An egg slicer is packed with a small brush that clears egg from slots 2 mm wide. This part is its handle.

- It carries four bought nylon tufts, 2.5 mm thick, in a straight row at 4.2 mm centres, centred on the handle's width. They point straight out of the end face, 3.2 mm above the underside.
- Each tuft is folded and driven 5 mm deep by a machine, with a staple 3.1 mm wide that must bite into the wall. 18 mm of bristle stands out.
- Held between finger and thumb, with wet hands.
- It should hang on a small hook to dry.
- With its bristles it must fit beside the slicer in the carton, within 100 mm of length.
- Hot water, detergent and contact with food.
- 200,000 a year, at the lowest cost that holds the tufts.

Polypropylene suits this: it is cheap, stands hot water and detergent, and is tough enough for a staple to bite without splitting it. The handle is one injection moulding, with a slide of four pins for the tuft holes.

The holes are 2.5 mm across and 5 mm deep, with 1.7 mm of plastic between them. That makes the head 18.6 mm wide and 6.4 mm thick. A solid head would sink as it cools, so an oval pocket 2.6 mm deep is cored from below, behind the holes.

The head slopes down to a grip 3.6 mm thick and 10.4 mm wide, with a waist of 6.4 mm between them for finger and thumb. The handle is 69 mm long, 87 mm with the bristles. A 4.5 mm hole near the rounded tail takes the hook. The sides draft both ways from a parting line 1.5 mm above the underside, and the edges are rounded for the hand.

The model, in FreeCAD:

```python
"""Brush handle."""

import math

import FreeCAD as App
import Part
from FreeCAD import Vector

BASE_DRAFT = 1
BRUSH_L, GRIP_W, GRIP_T, BRUSH_HEAD_T, BRUSH_PARTING = 69, 10.4, 3.6, 6.4, 1.5
BRUSH_SIDE = ((0, 9.3, 1.6), (6.5, 9.3, 3), (15, 3.2, 12), (26, 3.2, 14), (33, GRIP_W / 2, 5))  # x, half width, corner radius
BRUSH_SLOPE, BRUSH_BLEND_R, BRUSH_TOP_R, BRUSH_FOOT_R = (7, 22), 20, 1.4, 1
BRUSH_CORE_X, BRUSH_CORE, BRUSH_CORE_DEPTH = 10, (3, 3.5), 2.6
HANG_D, PANEL_X, PANEL_L, PANEL_W, PANEL_DEPTH = 4.5, 48, 21, 4.6, 0.4
TUFTS = 4
TUFT_PITCH = 4.2
TUFT_D = 2.5
TUFT_DEPTH = 5

HANG_X = BRUSH_L - GRIP_W / 2


def corner_arc(before, corner, after, r, inset=0):
    """Arc that rounds a corner; inset moves it into a counterclockwise outline."""
    u = (before - corner).normalize()
    v = (after - corner).normalize()
    middle = (u + v).normalize()
    half = u.getAngle(v) / 2
    centre = corner + middle * (r / math.sin(half))
    start = corner + u * (r / math.tan(half))
    end = corner + v * (r / math.tan(half))
    convex = (corner - before).cross(after - corner).z > 0
    radius = r - inset if convex else r + inset
    return Part.Arc(
        centre + (start - centre) * (radius / r),
        centre - middle * radius,
        centre + (end - centre) * (radius / r),
    )


def join_arcs(arcs):
    """Closed wire of the arcs, with straight lines between them."""
    edges = []
    for i, arc in enumerate(arcs):
        edges.append(Part.LineSegment(arcs[i - 1].EndPoint, arc.StartPoint).toShape())
        edges.append(arc.toShape())
    return Part.Wire(edges)


def brush_outline(z):
    inset = abs(z - BRUSH_PARTING) * math.tan(math.radians(BASE_DRAFT))
    side = [*BRUSH_SIDE[::-1], *[(x, -y, r) for x, y, r in BRUSH_SIDE]]
    points = [
        Vector(HANG_X, GRIP_W / 2, z),
        *[Vector(x, y, z) for x, y, _ in side],
        Vector(HANG_X, -GRIP_W / 2, z),
    ]
    arcs = [corner_arc(*points[i:i + 3], r, inset) for i, (_, _, r) in enumerate(side)]
    end_r = GRIP_W / 2 - inset
    arcs.append(Part.Arc(Vector(HANG_X, -end_r, z), Vector(HANG_X + end_r, 0, z), Vector(HANG_X, end_r, z)))
    return join_arcs(arcs)


def panel_outline(depth):
    inset = depth * math.tan(math.radians(10))
    z = GRIP_T - depth
    points = [
        Vector(PANEL_X + sx * PANEL_L / 2, sy * PANEL_W / 2, z)
        for sx, sy in ((1, 1), (-1, 1), (-1, -1), (1, -1))
    ]
    return join_arcs([corner_arc(points[i - 1], points[i], points[(i + 1) % 4], 0.8, inset) for i in range(4)])


# Both halves lean in from the parting plane
handle = Part.makeLoft(
    [brush_outline(z) for z in (0, BRUSH_PARTING, BRUSH_PARTING + BRUSH_HEAD_T)], True, True
)

# The thick head runs down into the flat grip
head_end = Vector(-1, -GRIP_W, BRUSH_HEAD_T)
slope_top = Vector(BRUSH_SLOPE[0], -GRIP_W, BRUSH_HEAD_T)
slope_foot = Vector(BRUSH_SLOPE[1], -GRIP_W, GRIP_T)
grip_end = Vector(BRUSH_L + 1, -GRIP_W, GRIP_T)
top_blend = corner_arc(head_end, slope_top, slope_foot, BRUSH_BLEND_R)
foot_blend = corner_arc(slope_top, slope_foot, grip_end, BRUSH_BLEND_R)
relief = Part.Wire([
    *Part.makePolygon([
        foot_blend.EndPoint,
        grip_end,
        Vector(BRUSH_L + 1, -GRIP_W, 2 * BRUSH_HEAD_T),
        Vector(-1, -GRIP_W, 2 * BRUSH_HEAD_T),
        head_end,
        top_blend.StartPoint,
    ]).Edges,
    top_blend.toShape(),
    Part.LineSegment(top_blend.EndPoint, foot_blend.StartPoint).toShape(),
    foot_blend.toShape(),
])
handle = handle.cut(Part.Face(relief).extrude(Vector(0, 2 * GRIP_W, 0)))

# Round the rim of the top, but not the lines across it
rim = []
for face in handle.Faces:
    u0, u1, v0, v1 = face.ParameterRange
    normal = face.normalAt((u0 + u1) / 2, (v0 + v1) / 2)
    if face.CenterOfMass.z > BRUSH_PARTING and abs(normal.z) > 0.9:
        rim += [e for e in face.Edges if e.BoundBox.XLength > 0.01 or e.BoundBox.XMax < 1]
handle = handle.makeFillet(BRUSH_TOP_R, rim)
foot = min(handle.Faces, key=lambda f: f.CenterOfMass.z)
handle = handle.makeFillet(BRUSH_FOOT_R, foot.Edges)

handle = handle.cut(Part.makeCone(HANG_D / 2, HANG_D / 2 + 0.1, GRIP_T, Vector(HANG_X, 0, 0)))

panel = Part.makeLoft([panel_outline(PANEL_DEPTH), panel_outline(0)], True, True)
handle = handle.cut(panel)

for i in range(TUFTS):
    y = (i - (TUFTS - 1) / 2) * TUFT_PITCH
    handle = handle.cut(
        Part.makeCylinder(TUFT_D / 2, TUFT_DEPTH, Vector(0, y, BRUSH_HEAD_T / 2), Vector(1, 0, 0))
    )

# The head is cored from below
core = Part.Ellipse(
    Vector(BRUSH_CORE_X, BRUSH_CORE[1], 0),
    Vector(BRUSH_CORE_X - BRUSH_CORE[0], 0, 0),
    Vector(BRUSH_CORE_X, 0, 0),
)
handle = handle.cut(Part.Face(Part.Wire([core.toShape()])).extrude(Vector(0, 0, BRUSH_CORE_DEPTH)))

result = handle
Part.show(result)
```
